Job: the rear end of an unmanned helicopter's battery box, taken off at every pack change.

The box ends at y 85 (y aft, z up from the floor under the mast). Its outside runs through half widths of 51 mm at z 107, 65 at z 145 and 56 at z 153, with a 1.6 mm wall. Its roof has 3.4 mm holes at x ±52.5, y 78, reached from above.

The pack is 94 mm wide and 40 mm high, stands on z 108.6 and ends at y 95. Foam ahead of it pushes it aft with 25 N. Its 2.4 kg can add 47 N at 2 g, so hold 72 N. A 7 mm lead leaves its end face at x −30, z 115, and the hatch must come off without threading that lead through a hole.

Let warm air out. Keep ahead of y 200, where the lead turns up to its plug. Yearly need: 40.

The hatch continues the box's section, so it is a hollow cap with a 1.6 mm wall. I sinter it from PA12, with its lugs and stops in the same piece.

It starts 0.6 mm behind the box. The rear face slants from y 118 at the floor to y 150 at the roof. Two upright ribs at x ±14 meet the pack at y 95 and pass its push into the roof, the floor and the slanted wall. Their top rear corner is at y 148, so that they join that wall over their whole height. With the corner at y 147 they would miss it by up to 0.2 mm above z 125.

Two lugs reach 14 mm into the box, under its roof. Each holds a threaded M3 insert below the roof's hole, so two short screws from above hold the hatch. They share the 72 N in shear, 36 N each. The push acts at the pack's mid-height, 23 mm below the lugs' top, so it also tips the hatch about the roof's rear edge, 7 mm behind the screws. That pulls on them with 72 × 23 / 7 = 237 N, 118 N each. Round an insert 4 mm wide and 4 mm long this is 118 / 50 = 2.4 N/mm², which PA12 bears. Each lug, 7 mm wide and 6.9 mm high, bends under 36 × 23 = 830 N mm, which gives 15 N/mm² against a strength of about 45.

The roof that the lugs hang from is weaker. It is 1.6 mm thick, and would hold a lug that ended at y 93 over only 7.4 mm. Even spread over half the roof, 56 mm wide, the 830 N mm would give 830 / 24 = 35 N/mm², and beside the lug it would be more, so the roof could tear there. Both lugs therefore run on aft, joined to the roof all the way and to the slanted wall at their end, which follows its slant. The lug then takes the bend in the thin roof's place, at the 15 N/mm² above. Over those 61 mm the roof holds each lug with about 830 / 41 = 20 N up near one end and down near the other, instead of 170 N.

The lugs' top outer edges have a 0.5 mm chamfer where they enter the box, which gives 0.3 mm of play to the inside of its upper flanks. Square edges would touch there, which leaves no play for sintered parts.

The lead passes an 11 mm hole. An 8 mm slot runs from that hole down through the floor to the front rim, so the hatch slides straight off. A slot in each upper flank lets warm air out.

CAD program (CadQuery, mm):

```python
"""Belly hatch."""

import math
import cadquery as cq

INSERT_D, INSERT_L = 4, 4
SEAM = 0.6
BELLY = [(51, 107), (65, 145), (56, 153)]  # half width and height of floor, chine and roof
BELLY_WALL = 1.6
BELLY_Y = (-286, -120, 85)
BELLY_STERN = (118, 150)
LUG_X, LUG_L = 52.5, 14
PACK_END = 95
SIDES = (-1, 1)

BELLY_FLOOR, BELLY_ROOF = BELLY[0][1], BELLY[2][1]
PACK_Z = BELLY_FLOOR + BELLY_WALL
LUG_TOP = BELLY_ROOF - BELLY_WALL

low, high = BELLY_STERN
rim = BELLY_Y[2] + SEAM


def prism_x(points, start, end):
    """An outline of points (y, z) extruded along x."""
    return cq.Workplane("YZ", origin=(start, 0, 0)).polyline(points).close().extrude(end - start)


def belly_cap(inset=0):
    """The box's section, cut off by the slanted stern."""
    section = (
        cq.Workplane("XZ", origin=(0, rim, 0))
        .polyline(BELLY + [(-x, z) for x, z in reversed(BELLY)])
        .close()
    )
    if inset:
        section = section.offset2D(-inset, "intersection")
    height = BELLY_ROOF - BELLY_FLOOR
    shift = inset * math.hypot(high - low, height) / height
    stern = prism_x(
        [(rim, BELLY_FLOOR), (low - shift, BELLY_FLOOR), (high - shift, BELLY_ROOF), (rim, BELLY_ROOF)],
        -70, 70,
    )
    return section.extrude(-80).intersect(stern)


part = belly_cap().cut(belly_cap(BELLY_WALL))

# stops of the pack
for side in SIDES:
    part = part.union(prism_x(
        [(PACK_END, PACK_Z - 0.5), (low - 1, PACK_Z - 0.5), (high - 2, LUG_TOP + 0.5), (PACK_END, LUG_TOP + 0.5)],
        side * 14 - 1, side * 14 + 1,
    ))

# vents
vents = (
    cq.Workplane("XY", origin=(0, 121.5, BELLY[1][1] + 1))
    .rarray(2 * 59, 1, 2, 1)
    .rect(2.4, 11)
    .extrude(BELLY_ROOF - BELLY[1][1] - 1)
    .edges("|Z")
    .fillet(1)
)
part = part.cut(vents)

# lugs with inserts, which reach into the next section
lug_end = BELLY_Y[2] - LUG_L
lug = (
    cq.Workplane("XY", origin=(LUG_X - 4, lug_end, LUG_TOP - 7))
    .box(7, rim - lug_end, 6.9, centered=False)
    .edges("|Y and >X and >Z")
    .chamfer(0.5)  # clear of the box's flank
    .faces(">Z")
    .workplane(origin=(LUG_X, BELLY_Y[2] - LUG_L / 2, 0))
    .hole(INSERT_D, INSERT_L + 1.5)
)
lug = lug.union(prism_x(
    [(rim, LUG_TOP - 7), (high - 7, LUG_TOP - 7), (high - 2, LUG_TOP + 1), (rim, LUG_TOP + 1)],
    LUG_X - 4, LUG_X + 3,
))  # the lug runs on to the slanted wall
part = part.union(lug).union(lug.mirror("YZ"))

# the pack's lead
lead = cq.Workplane("XZ", origin=(-30, PACK_END, 115)).circle(11 / 2).extrude(-(high - PACK_END))
# open to the rim, so that the hatch comes off the lead
slot = (
    cq.Workplane("XY", origin=(-30, BELLY_Y[2], BELLY_FLOOR))
    .box(8, high - BELLY_Y[2], 115 - BELLY_FLOOR, centered=(True, False, False))
)

result = part.cut(lead).cut(slot)
```
